- Service pin that keeps a raised lifting table from sinking while someone works beneath it. Two are used, one on each side.
- Place: dropped by hand through two aligned 20 mm holes, in the top and bottom flanges of a roller's channel.
- Channel: 82.5 high outside, flanges 10 thick.
- Load: if the hydraulics fail with a full table, the 62 mm roller pushes sideways at mid-height with about 15 kN.
- Storage: hangs in a 20 mm hole in the sill's top; the sill is 180 deep.
- Must be easy to grip with gloves and impossible to drop through.
- Dusty; 24 a year.

The hole fixes the diameter, so strength has to come from the steel. Between the flanges' middles, 72.5 mm apart, 15 kN bends the pin with 15,000 x 72.5 / 4 = 272 N m. A 19.6 mm shank then sees about 370 MPa. Mild steel would bend; heat-treated 42CrMo4 keeps a good margin.

The shank has 0.4 mm of play and a 4 mm taper at its tip, which takes up 2.2 mm to each side. While only the upper flange guides it, the pin can lean about 2.6 mm off centre at the lower one and catch the rim by 0.4 mm; held upright, it drops in. At 95 mm it reaches 12.5 mm beyond the lower flange, and both flanges carry it.

The head is 30 mm across, so it can't fall through, and 25 mm tall for a gloved hand. The same head lets the pin hang in its storage hole.

It is turned from bar in one piece and blackened, which adds no thickness to the fit.

The model, in CadQuery:

```python
"""Prop pin."""

import cadquery as cq

PROP_D = 20

PROP_PIN = [(0, -95), (PROP_D / 2 - 2.2, -95), (PROP_D / 2 - 0.2, -91), (PROP_D / 2 - 0.2, 0), (15, 0), (15, 23), (13, 25), (0, 25)]

result = cq.Workplane("XZ").polyline(PROP_PIN).close().revolve(360, (0, 0), (0, 1))
```
